Two steel gripper fingers pick up wet litter and small objects up to 1.5 kg. They need a gripping face, one on each finger.

Take the middle between the finger's two screws as datum, with y toward the tip. The blade is 18 mm wide up to y = 4 and 12 mm wide from 4 to 9, where notches must stay free because they lock into a tool. It is 18 mm wide again to y = 11, then tapers to 4 mm at y = 22. The gripper's jaw covers the inner side up to y = 4. When the jaws are shut, each blade's inner face is 4 mm from the middle plane, and the two gripping faces should just meet there.

The grip is 50 N, at most 65 N. Water and disinfectant are usual. 240 a year.

Holding 1.5 kg between two faces at 50 N takes a friction of 14.7/(2 x 50) = 0.15, which rubber should give even when wet. I use NBR, cut from 4 mm sheet, because that thickness fills the gap to the middle plane exactly. A flat outline needs only a simple cutting die.

The pad starts at y = 6, 2 mm clear of the jaw, and ends at 21. It is 11 mm wide, so it stays half a millimetre inside the blade at the notches and leaves them free. From y = 15 it tapers to 3.6 mm with the fingertip, for small litter. All corners have a 1 mm radius, so that none starts to peel.

Its area is about 140 mm², so 50 N presses with 0.36 MPa. The flat back gives the whole area to the glue.

The part in CadQuery (millimetres):

```python
"""Finger pad."""

import cadquery as cq

JAW_T = 4
FINGER_L = 26


def make_finger_pad():
    return (
        cq.Workplane("XY")
        .polyline([(-5.5, 6), (5.5, 6), (5.5, 15), (1.8, FINGER_L - 5), (-1.8, FINGER_L - 5), (-5.5, 15)])
        .close()
        .extrude(JAW_T)
        .edges("|Z")
        .fillet(1)
    )


result = make_finger_pad()
```
